Each arm of a farm drone carries a motor controller on top of its tube. This part holds it there. Datum: the tube's axis under the controller's middle, x toward the motor, z up.

- Tube: 45 mm carbon fibre. It must not be drilled here.
- Controller: 118 x 60, about 0.3 kg, open side down. Its rim lies at z = 38, with 2.9 mm screws at (±54, ±25.2).
- Its plugs, 10 mm across, hang down to z = 24.5 at (25, 0), (25, ±17), (-7, ±17) and (-44, ±9), and must not be able to drop out.
- Leads leave toward the motor, through an opening up to 45 wide.
- A strap under the tube has flat ears at z = 17.5, with 3.5 mm screws at (±25, ±34).
- Rotor vibration to about 50 Hz; rain and hosing must drain.

Needed: 8,000 a year.

Only 2 mm lies between the tube's top and the plugs. I use it for the floor, 1.7 mm thick and 0.3 clear of the tube, so the floor itself keeps the plugs in. Walls about 2 mm thick rise from it to the controller's rim, with four bosses in the corners for its screws.

Two cross bars carry the tray. Each is cut to the tube's curve and has two ribs that reach down its flanks to z = 11, so it sits like a saddle, and the strap's grip keeps it from turning round the tube. The bars end in ears at z = 18.5. That leaves 1 mm to the strap's ears, and the screws clamp the tube instead of closing on each other.

The motor end is open 44 mm wide for the leads, and holes in the floor drain it. Glass-filled nylon is stiff enough for such thin walls, and 8,000 a year pays for the mould.

CAD program (CadQuery, mm):

```python
"""Controller tray."""

import math
import cadquery as cq

BOTH = (1, -1)
PILOT = 2.3
BOSS = 6.4
DRAFT = 1
RIB_DRAFT = 0.6


def tan(degrees):
    return math.tan(math.radians(degrees))


def four(u, v):
    return [(u, v), (-u, v), (-u, -v), (u, -v)]


TUBE_D = 45
BASE_TOP = 38
CHANNEL_FLOOR = 24.5
ESC_L = 118
ESC_W = 60
ESC_R = 5
ESC_WALL = 2
ESC_SCREWS = four(54, 25.2)
STRAP_SCREWS = four(25, 34)
STRAP_TOP = 17.5
STRAP_GAP = 1


def rect(w, h, r=0):
    outline = cq.Sketch().rect(w, h)
    return outline.vertices().fillet(r).reset() if r else outline


def block(z0, z1, w, h, r=0, x=0, y=0, draft=0):
    """Rounded block from z0 to z1 that narrows away from z0 by the draft."""
    by = abs(z1 - z0) * tan(draft)
    far = rect(w - 2 * by, h - 2 * by, r and r - by)
    return (
        cq.Workplane("XY", origin=(x, y, z0))
        .placeSketch(rect(w, h, r), far.moved(cq.Location(cq.Vector(0, 0, z1 - z0))))
        .loft(ruled=True)
    )


def holes(z, height, d, centres):
    return cq.Workplane("XY", origin=(0, 0, z)).pushPoints(centres).circle(d / 2).extrude(height)


floor, ear = TUBE_D / 2 + 0.3, STRAP_TOP + STRAP_GAP

part = block(floor, BASE_TOP, ESC_L + 0.4, ESC_W + 0.4, ESC_R + 0.2, draft=RIB_DRAFT)
part = part.cut(
    block(BASE_TOP, CHANNEL_FLOOR, ESC_L - 2 * ESC_WALL, ESC_W - 2 * ESC_WALL, ESC_R - ESC_WALL, draft=RIB_DRAFT)
)
for x, y in ESC_SCREWS:
    part = part.union(
        block(BASE_TOP, CHANNEL_FLOOR, BOSS + 0.6, BOSS + 0.4, 2.6, x * 1.01, y * 1.02, draft=-RIB_DRAFT)
    )
for x, y in STRAP_SCREWS[:2]:
    part = part.union(block(floor, ear, 11, 2 * y + 11, 5, x, draft=DRAFT))
    for s in BOTH:
        part = part.union(block(floor, 11, 2.2, 43, 0, x + s * 4, draft=RIB_DRAFT))

part = part.cut(cq.Workplane("YZ").circle(TUBE_D / 2).extrude(ESC_L, both=True))
part = part.cut(
    block(BASE_TOP, CHANNEL_FLOOR, ESC_L / 2 + 5, 2 * 22.2, x=(ESC_L * 1.5 - 5) / 2, draft=DRAFT)
)
part = part.cut(holes(BASE_TOP, -9, PILOT, ESC_SCREWS))
part = part.cut(holes(ear, 5, 3.9, STRAP_SCREWS))

# drains
drain = cq.Solid.makeCone(2, 2 + 3 * tan(DRAFT), 3)
for x in (-52, -35, -17):
    for y in (-17, -3, 3, 17):
        part = part.cut(cq.Workplane(obj=drain.translate(cq.Vector(x, y, floor))))
part = part.cut(block(floor, floor + 3, 16, 26, 4, 8, draft=-DRAFT))

result = part
```
